The spray tank for our orchard robot must hold at least 250 L and stand on the deck. Datum: deck surface, centre line, and the front of two uprights behind the tank. You have 874 mm forward from there, 850 mm of width and 650 mm of height.

A fan shaft runs along the centre line, 192 mm up, straight through the tank's space. Its bearing plate stands on the deck, 248 mm high, 112 mm wide at the top and 138 at the deck, with its upper corners rounded to 22 mm. The tank is held down at four slotted lugs, 161 and 683 mm forward, 158 mm either side and 12 mm below the deck surface. The deck is an open frame, so fittings can hang below the tank's floor: its side rails start 217 mm either side, and cross members 38 mm wide have their middles 212, 632 and 855 mm forward.

A bought lid collar needs a 340 mm opening and sixteen M5 screws on a 414 mm circle. Fittings need nine 25 mm holes and two 34 mm ones; a cock and an elbow in the left wall stick out 60 mm and mustn't widen the machine. Branches brush past, chemicals sit inside, and the floor sees 0.06 bar. 20 a year.

The shaft forces a saddle shape: a tank with a tunnel underneath. Rotational moulding in HDPE makes that as one seamless shell that resists spray chemicals, with a cheap mould that suits 20 a year. Blow moulding would need a far dearer one.

The tank is 859 mm long, 596 high and 800 wide, but only 490 wide for the lowest 176 mm. Under that step the cock and elbow are sheltered. With a 6 mm wall it holds about 300 L.

The tunnel leaves 2 mm beside the bearing plate, so the plate also keeps the tank from shifting sideways. It widens downward by 3° a side, which lets the mould's core draw out. The long upper edges have a 140 mm radius, so branches slide over them.

Openings are routed and drilled after moulding: the neck with its sixteen screw holes, and the holes for fittings and for the four mounting bosses. The tunnel divides the floor into two legs, so each has its own 34 mm outlet hole, to be joined by a hose.

The model, in CadQuery:

```python
"""Tank. x runs forward, y to the left and z up from the ground: the deck surface is at z = 553.65, and the front of the uprights at x = -471.9."""

import math
import cadquery as cq

T14 = 1.9
P6 = 6.35
RAIL_H = 63.5
TUBE = 38.1
CLEAR = {3: 3.4, 4: 4.5, 5: 5.5, 6: 6.6, 8: 9, 10: 11, 12: 13.5}
SQUEEZED = T14
HULL_TOP = 480
LID_Z = HULL_TOP + P6 + SQUEEZED
DECK_Z = LID_Z + T14
DECK_TOP = DECK_Z + RAIL_H
CROSS_X = (-260, 160)
TANK_X, TANK_Y, TANK_FOOT_Y, TANK_STEP, TANK_TOP, TANK_WALL = (-460, 399), 400, 245, 730, 1150, 6
SHOULDER_R = 140
TUNNEL_Y = 58
TUNNEL_TOP = 804
TUNNEL_R = 24
TUNNEL_DRAFT = 3
NECK_X = -40
NECK_D = 340
COLLAR_R = 207
COLLAR_SCREWS = 16
TANK_LUG = 32
TANK_BOLTS = [(x + end * (TUBE / 2 + TANK_LUG), s * 158) for x, end in zip(CROSS_X, (-1, 1)) for s in (-1, 1)]
TANK_PORTS = [(-325, 600), (255, 670)]
TANK_SUMPS, TANK_DRAIN, TANK_JETS = [(-372, -175), (-372, 175)], (-420, 115), [(262, -118), (262, 118)]
PORT_D = 25
SUMP_D = 34


def tunnel_y(z, wall):
    """Half the width of the tank's tunnel, with a wall around it."""
    draft = math.radians(TUNNEL_DRAFT)
    return TUNNEL_Y + (TUNNEL_TOP - z) * math.tan(draft) + wall / math.cos(draft)


def tank_body(wall):
    """The tank's outside, or the room inside a wall."""
    roof, floor, step = TUNNEL_TOP + wall, DECK_TOP + wall, TANK_STEP + wall
    half = [  # (y, z, radius)
        (tunnel_y(roof, wall), roof, TUNNEL_R + wall),
        (tunnel_y(floor, wall), floor, 20 - wall),
        (TANK_FOOT_Y - wall, floor, 20 - wall),
        (TANK_FOOT_Y - wall, step, 12 + wall),
        (TANK_Y - wall, step, 20 - wall),
        (TANK_Y - wall, TANK_TOP - wall, SHOULDER_R - wall),
    ]
    corners = half + [(-y, z, r) for y, z, r in half[::-1]]
    start, end = TANK_X[0] + wall, TANK_X[1] - wall
    body = (
        cq.Workplane("YZ", origin=(start, 0, 0))
        .polyline([(y, z) for y, z, r in corners])
        .close()
        .extrude(end - start)
    )
    for y, z, r in corners:
        body = body.edges(cq.selectors.NearestToPointSelector(((start + end) / 2, y, z))).fillet(r)
    return body.faces("<X or >X").edges().fillet(16 - wall)


tank = tank_body(0).cut(tank_body(TANK_WALL))

# neck and collar screws
tank = (
    tank.copyWorkplane(cq.Workplane("XY", origin=(NECK_X, 0, TANK_TOP)))
    .circle(NECK_D / 2)
    .cutBlind(-10)
    .polarArray(COLLAR_R, 30, 360, COLLAR_SCREWS)
    .circle(CLEAR[5] / 2)
    .cutBlind(-10)
)

# ports in the left side of the foot
tank = (
    tank.copyWorkplane(cq.Workplane("XZ", origin=(0, TANK_FOOT_Y, 0)))
    .pushPoints(TANK_PORTS)
    .circle(PORT_D / 2)
    .cutBlind(10)
)

# jets, drain, bolts and sumps in the floor
tank = (
    tank.copyWorkplane(cq.Workplane("XY", origin=(0, 0, DECK_TOP)))
    .pushPoints(TANK_JETS + [TANK_DRAIN] + TANK_BOLTS)
    .circle(PORT_D / 2)
    .cutBlind(10)
    .pushPoints(TANK_SUMPS)
    .circle(SUMP_D / 2)
    .cutBlind(10)
)

result = tank
```
